This part carries the power electronics of a survey drone, under a hatch. Positions are from the centre line and the rear face of the pack bulkhead, at the tray's front end.

- Bulkheads: 157 mm apart, face to face. The shell's inside is about 299 mm wide in front and 326 at the rear.
- Distribution board, 136 × 88 mm, on 8 mm spacers: M3 at ±63, 57.5 and 113.5 back.
- Two regulators: M3 at ±90, 45 and 110 back.
- Radio: M3 at 127 left, 59.5 and 135.5 back.
- Main switch: M3 at ±40, 19.5 back.
- All screws are driven from above. The underside can't be reached after assembly.
- The board runs hot, and cooling air comes from an inlet in the belly below.
- The units weigh less than 1 kg together; flight loads reach 2.5 g.

One per aircraft, 120 a year.

With no hand below, every screw needs a captive nut. I take 3 mm birch ply, because a pronged tee nut's 2.8 mm barrel ends just inside it, and laser-cut all twelve 4.2 mm holes with the outline, so the units line up without drilling.

The air has to come up through the tray. A 100 × 52 mm window lies under the middle of the board, and a 90 × 18 mm slot behind it lets more past its rear edge. The window stops 13 mm short of the board's screw lines, so each 12 mm nut flange still has wood all round.

Strength is no issue: 25 N over 157 mm gives 490 N mm, and the 210 mm of wood beside the window sees under 2 MPa. Paint seals the ply, and its ends are bonded to the bulkheads.

CAD program (CadQuery, mm):

```python
"""Equipment tray. Cooling air rises through it under the power board and behind it.

x runs to the left and y aft from the fuselage's nose; the brief's datum, the pack bulkhead's rear face, is at y = 307.5. FRONT_BULKHEAD is the one behind the tray.
"""

import math
import cadquery as cq

SIDES = (1, -1)  # left, right
BOND = 0.15  # glue line
PLY = 3
HULL_WALL = 1.5
HULL_FULL = 2.3
HULL_ROWS = [(0, 0, 0, 0), (15, 45, 36, 29), (50, 83, 68, 51), (120, 121, 103, 74), (250, 154, 135, 96), (400, 170, 145, 113),
             (550, 174, 140, 130), (750, 169, 122, 146), (950, 147, 99, 137), (1150, 113, 80, 106), (1262, 95, 69, 86)]
TAIL_JOINT = HULL_ROWS[-1][0]
NOSE_CUT = 6  # the tip is a separate cap, as a sheet will not draw into it
CABIN_FROM = 468
PACK_BULKHEAD = 306
FRONT_BULKHEAD = CABIN_FROM - 2
TRAY_H = -43.5
BOARD_AT = 393
BOARD_HOLES = (126, 56)
REGULATOR, REGULATOR_AT = (28, 55, 14), (90, 385)
RADIO, RADIO_AT = (44, 66, 16), (127, 405)
MAIN_SWITCH = (34, 70, 22)
MAIN_SWITCH_AT = (0, 327)
TEE_NUTS = {3: (12, 4), 4: (15, 5.5)}
EAR = 5  # a box's screws stand this far beyond its ends


def grid(size):
    return [(i * size[0] / 2, j * size[1] / 2) for i in SIDES for j in SIDES]


def last_below(values, t):
    """The index of the last of the rising values that is not above t."""
    return sum(v <= t for v in values) - 1


def faired(knots, rows, t):
    """The row at t, on curves that pass through the given rows and never overshoot them."""
    rates = [[(v - u) / (q - p) for u, v in zip(a, b)] for a, b, p, q in zip(rows, rows[1:], knots, knots[1:])]
    slopes = [rates[0], *([2 * p * q / (p + q) if p * q > 0 else 0 for p, q in zip(a, b)] for a, b in zip(rates, rates[1:])), rates[-1]]
    k = min(max(last_below(knots, t), 0), len(knots) - 2)
    h = knots[k + 1] - knots[k]
    t = (t - knots[k]) / h
    return [(1 + 2 * t) * (1 - t) ** 2 * a + t * (1 - t) ** 2 * h * p + t * t * (3 - 2 * t) * b + t * t * (t - 1) * h * q for a, b, p, q in zip(rows[k], rows[k + 1], slopes[k], slopes[k + 1])]


def arch(y, half, high, full):
    """Half a section across y, from one side over the crown to the other; full is 2 for an ellipse and more for a squarer one."""
    turns = [k * math.pi / 200 for k in range(201)]
    rise = [abs(math.sin(t)) ** (2 / full) if 0 < k < 200 else 0 for k, t in enumerate(turns)]
    fine = [cq.Vector(half * math.copysign(abs(math.cos(t)) ** (2 / full), math.cos(t)), y, high * r) for t, r in zip(turns, rise)]
    run = [0]
    for a, b in zip(fine, fine[1:]):
        run.append(run[-1] + (b - a).Length)
    points = [fine[0]]
    for k in range(1, 12):
        s = run[-1] * k / 12
        i = last_below(run, s)
        points.append(fine[i] + (fine[i + 1] - fine[i]) * ((s - run[i]) / (run[i + 1] - run[i])))
    points.append(fine[-1])
    tangents = [cq.Vector(0, 0, way * high).normalized() * (run[-1] / 12) for way in SIDES]
    return cq.Edge.makeSpline(points, tangents=tangents, parameters=list(range(13)), scale=False)


def ring(y, half, top, bottom, full):
    return cq.Wire.assembleEdges([arch(y, half, top, full), arch(y, half, -bottom, full)])


def hull_row(s, inset=0.0):
    """Half width, height and depth at a station, so far inside the skin."""
    row = lambda s: faired([math.sqrt(r[0]) for r in HULL_ROWS], [r[1:] for r in HULL_ROWS], math.sqrt(s))
    return [v - inset * math.hypot(1, (b - a) / 0.2) for v, a, b in zip(row(s), row(s - 0.1), row(s + 0.1))]


def hull_stations(count=26):
    a, b = math.sqrt(NOSE_CUT), math.sqrt(TAIL_JOINT)
    return [(a + (b - a) * k / (count - 1)) ** 2 for k in range(count)]


def hull(inset=0.0):
    return cq.Solid.makeLoft([ring(s, *hull_row(s, inset), HULL_FULL) for s in hull_stations()])


def hull_room():
    return hull(HULL_WALL + BOND)


def deck_outline(h, s0, s1):
    """The hull's inside at height h, on the stretch between two frames, laid at z = 0."""
    stretch = cq.Workplane("XY", origin=(0, (s0 + s1) / 2, h)).rect(400, s1 - s0 - PLY).val()
    section = hull_room().intersect(cq.Face.makeFromWires(stretch))
    return section.Faces()[0].outerWire().translate(cq.Vector(0, 0, -h))


def ears(x, y, size):
    return [(x, y + end * (size[1] / 2 + EAR)) for end in SIDES]


def switch_ears():
    return [(x, MAIN_SWITCH_AT[1] + y) for y, x in ears(0, 0, MAIN_SWITCH)]


fixings = [(x, BOARD_AT + y) for x, y in grid(BOARD_HOLES)] + [p for s in SIDES for p in ears(s * REGULATOR_AT[0], REGULATOR_AT[1], REGULATOR)] + ears(*RADIO_AT, RADIO) + switch_ears()
board_window = cq.Workplane("XY", origin=(0, BOARD_AT, 0)).box(100, 52, 2 * PLY).edges("|Z").fillet(12)

outline = deck_outline(TRAY_H - PLY / 2, PACK_BULKHEAD, FRONT_BULKHEAD)

result = (
    cq.Workplane("XY")
    .newObject([outline.translate(cq.Vector(0, 0, -PLY / 2))])
    .toPending()
    .extrude(PLY)
    .cut(board_window)
    .faces(">Z")
    .workplane(origin=(0, 0, 0))
    .pushPoints(fixings)
    .hole(TEE_NUTS[3][1] + 0.2)
    .pushPoints([(0, 448)])
    .slot2D(90, 18)
    .cutThruAll()
)
```
